Two shafts of a breaker mechanism run in ball bearings on 5 mm steel partitions, at five places. One design should serve them all, which makes 7,500 a year.

The datum is the partition face on which the part lies. The plate has a 54 mm hole, and M6 threads 37 to each side of its centre. The bearings are 47 outside and 12 or 14 wide. Each bearing's end face must stand 2 mm proud of the datum, on your part's side, and the outer ring needs a stop there, since these stops hold the shaft endways. The inner rings are up to 32 across.

On that side a turning hub 40 across comes within 6 mm of the plate. Another, 36 across, comes within 4.

The heaviest steady load is (3.3 kN × (215 + 30) + 0.84 kN × 125) / 183 = 5.0 kN, from one pole outside the bearing, one inside and the opening spring. The closing blow may double it.

Both bearings have the same outside diameter, so one seat 14 deep takes either. At 7,500 a year a die for A380 pays. Only the spigot and the bore are then machined.

The spigot is 53.95 across and passes through the plate, which carries the load directly; the screws only hold the housing on. Over 5 mm of plate the pressure is 5,000 / (54 × 5) = 19 MPa, and 37 in a doubled blow. The bore of 46.98 grips the outer ring. About 3.5 mm of wall is left round it.

The flange is 5 thick, 1 mm clear of the larger hub. The bore runs 2 mm into it, and the remaining 3 mm form the shoulder that stops the outer ring. The opening through this shoulder is 42 across: it clears the inner ring, and the smaller hub can dip into it.

Two ears with 6.6 mm holes take the screws. Cast faces have 2° of draft.

The model, in FreeCAD:

```python
"""Bearing housing. z = 0 is the face that lies on the partition; the shoulders of a shaft's housings hold it both ways."""

import FreeCAD as App
import Part
from FreeCAD import Vector
from math import acos, degrees, radians, tan

UP = Vector(0, 0, 1)
ORIGIN = Vector(0, 0, 0)

CLEAR = {3: 3.4, 4: 4.5, 5: 5.5, 6: 6.6, 8: 9, 10: 11, 12: 13.5}  # ISO 273, medium
CAST_DRAFT = 2
BEARING_D = 47
HOUSING_D = 54
HOUSING_FLANGE = 5
HOUSING_SEAT = 2
HOUSING_EAR = 37
CAM_BEARING_WIDE = 14
BEARING_SEAT = BEARING_D - 0.02


def outline(hub_radius, ear_radius, z):
    """The flange's outline: the hub, an ear on either side and their tangents."""
    a = 90 - degrees(acos((hub_radius - ear_radius) / HOUSING_EAR))
    arcs = [
        Part.makeCircle(hub_radius, Vector(0, 0, z), UP, -a, a),
        Part.makeCircle(ear_radius, Vector(0, HOUSING_EAR, z), UP, a, 180 - a),
        Part.makeCircle(hub_radius, Vector(0, 0, z), UP, 180 - a, 180 + a),
        Part.makeCircle(ear_radius, Vector(0, -HOUSING_EAR, z), UP, 180 + a, 360 - a),
    ]
    edges = []
    for arc, following in zip(arcs, arcs[1:] + arcs[:1]):
        start = arc.valueAt(arc.LastParameter)
        end = following.valueAt(following.FirstParameter)
        edges += [arc, Part.makeLine(start, end)]
    return Part.Wire(edges)


def both(half):
    return -half, half


spigot, back = CAM_BEARING_WIDE - HOUSING_SEAT, -HOUSING_FLANGE
taper = HOUSING_FLANGE * tan(radians(CAST_DRAFT))

housing = Part.makeLoft([outline(31 - taper, 8 - taper, back), outline(31, 8, 0)], True, True)
housing = housing.fuse(Part.makeCylinder((HOUSING_D - 0.05) / 2, spigot, ORIGIN, UP)).removeSplitter()
housing = housing.cut(Part.makeCylinder(BEARING_SEAT / 2, CAM_BEARING_WIDE, Vector(0, 0, -HOUSING_SEAT), UP))
for d, points in ((BEARING_D - 5, [Vector(0, 0, back)]), (CLEAR[6], [Vector(0, v, back) for v in both(HOUSING_EAR)])):
    for point in points:
        housing = housing.cut(Part.makeCone(d / 2, d / 2 + taper, HOUSING_FLANGE, point, UP))

result = housing
Part.show(result)
```
